Two of these close the ends of a servo motor's magnet rotor, so 24,000 are needed a year. The rotor turns at 5000 rpm and may reach 120 °C.

- Shaft seat: steel, 20.02 mm. The ring must not creep round on it.
- Magnets: 37.4 mm over their outside, on hubs whose end face the ring touches.
- At the front the ring fills the 3 mm between the hubs and a 30 mm shaft collar. At the rear a circlip leaves 3.3 mm.
- A thin tube, 37.34 mm bore, is pressed over magnets and rings from the rear. It needs firm support for about 2 mm at each end.
- The outer face must offer metal that can be drilled away to balance the rotor.
- It must not lead the magnets' flux from pole to pole.

A steel ring would short the magnets' ends, so this one is aluminium 6061-T6, which also drills cleanly for balancing. It is turned and bored from tube in one chucking, which keeps the outside true to the bore, then parted off.

The bore is 19.97 mm, a 0.05 mm press on the shaft. Aluminium outgrows steel by about 0.022 mm over 100 K at this diameter, so about half the grip is left when hot.

The outside is 37.4 mm, the same as the magnets, but only until the ring is on the shaft: the press there swells it by about 0.03 mm. The tube is then a 0.09 mm press on the ring against 0.06 mm on the magnets, and the rear ring stretches it that far before it reaches them. The outside must come down to 37.37 mm before the ring is made, so that the tube is equally tight on both. The ring is 3 mm thick, as the gap at the collar demands. A long lead-in, 1 mm along and 0.25 mm deep, starts the tube and leaves 2 mm of full diameter to support it. Outside the 30 mm collar a band about 3.4 mm wide stays open to the drill. The bore is chamfered on the same face.

The part in CadQuery (millimetres):

```python
"""Balance ring."""

import cadquery as cq

PRESS = 0.02
RING_PRESS = 0.05
LEAD_IN = 0.5
HUB_BORE = 20
MAGNET_D = 37.4
BALANCE_T = 3
BALANCE_BORE = HUB_BORE + PRESS - RING_PRESS


def section(*points):
    """Half a section to revolve about z, from (diameter, z)."""
    return cq.Workplane("XZ").polyline([(d / 2, z) for d, z in points]).close()


ring = section(
    (BALANCE_BORE, 0),
    (MAGNET_D, 0),
    (MAGNET_D, BALANCE_T - 2 * LEAD_IN),
    (MAGNET_D - LEAD_IN, BALANCE_T),
    (BALANCE_BORE + 2 * LEAD_IN, BALANCE_T),
    (BALANCE_BORE, BALANCE_T - LEAD_IN),
).revolve(360, (0, 0, 0), (0, 1, 0))

result = ring
```
